Design the bearing on which a circuit breaker's rocker swings through 10.4° to lift one pole's contact rod. It unites two steel plates, each 5 mm thick with an 18 mm bore, and keeps them 26 mm apart; it turns on a hardened 12 mm pin, made 11.95 mm across for a running fit, between two welded lugs whose faces stand 45.5 mm apart, a distance that welding and paint can alter, so 1.5 mm of end float is wanted. Closed, the contact spring pushes down on one side with 2,200 N and the drive link on the other with 2,000 N, while an opening spring lifts with about 430 N; the joint is greased, makes 10,000 cycles, and is needed 3,000 times a year.

The pin bears 2,200 + 2,000 − 430 N, or about 3,800 N, while the breaker stands closed. Spread over a 12 mm bore 44 mm long, that is 7 MPa, a light load for greased tin bronze that swings only 10°. Bronze also runs well on a hardened steel pin, so no separate bush is needed.

The hub is turned from bar. Its middle is 24 mm across and 26 mm long, and the two shoulders set the distance between the plates. The ends are 18.04 mm, a press fit in the plates' 18 mm bores, so hub and plates become one rocker. Pressing closes the hub's bore by about 0.03 mm, and the pin has only 0.05 mm of play, so the bore is reamed to 12 mm once both plates are on.

Each end is 9 mm long and stands 4 mm out of its plate. That way bronze, and not the steel plate, rubs against the lug. The total of 44 mm leaves the 1.5 mm of float between the lugs.

The model, in FreeCAD:

```python
"""Rocker hub."""

import FreeCAD as App
import Part
from FreeCAD import Vector

FORK = 26
LEVER_T = 5
CHEEK = FORK / 2 + LEVER_T
PIVOT_D = 12

HUB_END = CHEEK + 4

# bronze, pressed into both plates
hub = Part.makeCylinder(18.04 / 2, 2 * HUB_END, Vector(0, 0, -HUB_END))
hub = hub.makeChamfer(0.3, [e for e in hub.Edges if isinstance(e.Curve, Part.Circle)])
hub = hub.fuse(Part.makeCylinder(24 / 2, FORK, Vector(0, 0, -FORK / 2)))
hub = hub.cut(Part.makeCylinder(PIVOT_D / 2, 2 * HUB_END + 2, Vector(0, 0, -HUB_END - 1)))

result = hub.removeSplitter()
Part.show(result)
```
